A foam gripper shuts off each uncovered suction cell with a loose 6 mm steel ball. This plate is the bottom of the valve floor and holds the balls. Datum: centre of its underside.

- 221 cells: nine rows 32 mm apart, alternately 25 and 24 cells at 16.5 mm pitch, all centred.
- The balls close upward on 3.5 mm seats 10 mm above the datum. They need about 2 mm of travel and must let air pass both ways at rest.
- A gasket 2 mm thick when squeezed lies between this plate and the seats.
- Sealed sleeves enter 18 mm seats at (±140, ±80).
- 4 mm dowels at (-66, 48) and (165, 48) set the seats over the balls.
- From the common hole plan: 17 M5 countersunk screws from below, 21 M3 screws from above.
- A sponge filter of 440 x 320 mm presses on the underside.
- Low mass matters. 100 a year.

With 221 pockets to machine and mass to save, rigid PVC beats aluminium: it cuts fast and has about half the density. The gasket leaves 8 mm for the plate. Both sides are faced, since sponge seals on each.

Each pocket is 7 mm wide and 5 mm deep. In its 3 mm floor is a slot of 3 x 6.5 mm. The ball rests on the slot's long edges with its centre 5.6 mm up, and air passes at the slot's ends. When shut, its centre is at 7.6 mm, still below the rim, so the pocket guides it all the way. The travel is 2.0 mm.

The dowels press into seats of 3.95 mm, 6 mm deep. The sleeve seats have 0.5 mm chamfers so that O-rings enter uncut. The M3 threads are cut straight into the PVC and must be tightened gently.

CAD program (CadQuery, mm):

```python
"""Valve plate."""

import cadquery as cq

LENGTH, WIDTH = 440, 320
CELL_PITCH, ROW_PITCH = 16.5, 32
ROWS, ROW_CELLS = 9, 25
VALVE_PLATE_T = 8
BALL_BORE = 7
BALL_BORE_DEPTH = 5
INLET_W, INLET_L = 3, 6.5  # a slot, so that a resting ball lets air pass both ways
PIN_DEPTH = 6
PIN_SEAT = 3.95
PIN_CORE = 3.8
PLATE_R = 4  # corners of the plate
LEDGE = 6  # the plate's rim laps the wall of the vacuum chamber above it by this
BLOCK_X = 110
POST_INSET = 6  # from the inner face of the chamber's wall to the middle of the outer M5 screws
STUD_X, STUD_Y = 140, 80
SLEEVE_SEAT = 18
CLEAR = {3: 3.4, 4: 4.5, 5: 5.5, 6: 6.6}
FLAT_HEAD = 2.24  # ISO 10642 head, in thread diameters
BREAK = 0.5  # lead-in chamfers
INNER_X, INNER_Y = LENGTH / 2 - LEDGE, WIDTH / 2 - LEDGE
QUADRANTS = [(1, 1), (-1, 1), (-1, -1), (1, -1)]
CELL_ROWS = [((row - (ROWS - 1) / 2) * ROW_PITCH, ROW_CELLS - row % 2) for row in range(ROWS)]
CELLS = [((k - (count - 1) / 2) * CELL_PITCH, y) for y, count in CELL_ROWS for k in range(count)]
STUDS = [(sx * STUD_X, sy * STUD_Y) for sx, sy in QUADRANTS]
BLOCKS = [(s * BLOCK_X, s * (INNER_Y - POST_INSET)) for s in (1, -1)]
POSTS = [
    (1.5 * CELL_PITCH, -ROW_PITCH / 2),
    *[(s * (INNER_X - POST_INSET), s * ROW_PITCH / 2) for s in (1, -1)],
    *[(-s * 1.5 * CELL_PITCH, s * (INNER_Y - POST_INSET)) for s in (1, -1)],
    *[(sx * (INNER_X - POST_INSET), sy * (INNER_Y - POST_INSET)) for sx, sy in QUADRANTS],
]


def between_rows(*places):
    return [(i * CELL_PITCH, j * ROW_PITCH) for i, j in places]


INNER_POSTS = between_rows((3.5, 3.5), (-2, 2.5), (5, -2.5), (-3.5, -2.5), (-6.5, -0.5), (10.5, 0.5))  # M5 screws into posts inside the chamber, which keep the floor within 1 mm at 50 kPa of vacuum
LID_SCREWS = POSTS + BLOCKS
FLOOR_SCREWS = LID_SCREWS + INNER_POSTS
SEAT_SCREWS = between_rows(
    (3.5, 0.5), (-10.5, 0.5), (-6.5, 0.5), (-3.5, 0.5), (9, 0.5), (-1, 1.5), (-5, 2.5), (3.5, 2.5),
    (-6.5, 3.5), (-4.5, 3.5), (1.5, 3.5), (5, 3.5), (7.5, 3.5),
    (-11, -0.5), (-2, -0.5), (9, -0.5), (4.5, -1.5), (10.5, -1.5), (-2, -2.5), (-6.5, -3.5), (1.5, -3.5),
)
PINS = between_rows((-4, 1.5), (10, 1.5))

plate = (
    cq.Workplane("XY")
    .rect(LENGTH, WIDTH)
    .extrude(VALVE_PLATE_T)
    .edges("|Z")
    .fillet(PLATE_R)
)

# the underside's y axis points the other way
plate = (
    plate.faces("<Z")
    .workplane(origin=(0, 0, 0))
    .pushPoints([(x, -y) for x, y in FLOOR_SCREWS])
    .cskHole(CLEAR[5], FLAT_HEAD * 5, 90)
)

# a ball's bore and the inlet below it
cell = (
    cq.Workplane("XY")
    .circle(BALL_BORE / 2)
    .extrude(-BALL_BORE_DEPTH)
    .union(cq.Workplane("XY").slot2D(INLET_L, INLET_W, 90).extrude(-VALVE_PLATE_T))
    .solids()
    .val()
)

# from the top; the shallow countersinks are lead-in chamfers
plate = (
    plate.faces(">Z")
    .workplane(origin=(0, 0, 0))
    .pushPoints(SEAT_SCREWS)
    .hole(3)
    .pushPoints(STUDS)
    .cskHole(SLEEVE_SEAT, SLEEVE_SEAT + 2 * BREAK, 90)
    .pushPoints(PINS)
    .cskHole(PIN_SEAT, PIN_SEAT + 2 * BREAK, 90, PIN_DEPTH)
    .pushPoints(PINS)
    .hole(PIN_CORE, PIN_DEPTH + BREAK)
    .pushPoints(CELLS)
    .cutEach(lambda loc: cell.moved(loc), True, clean=False)
)

result = plate
```
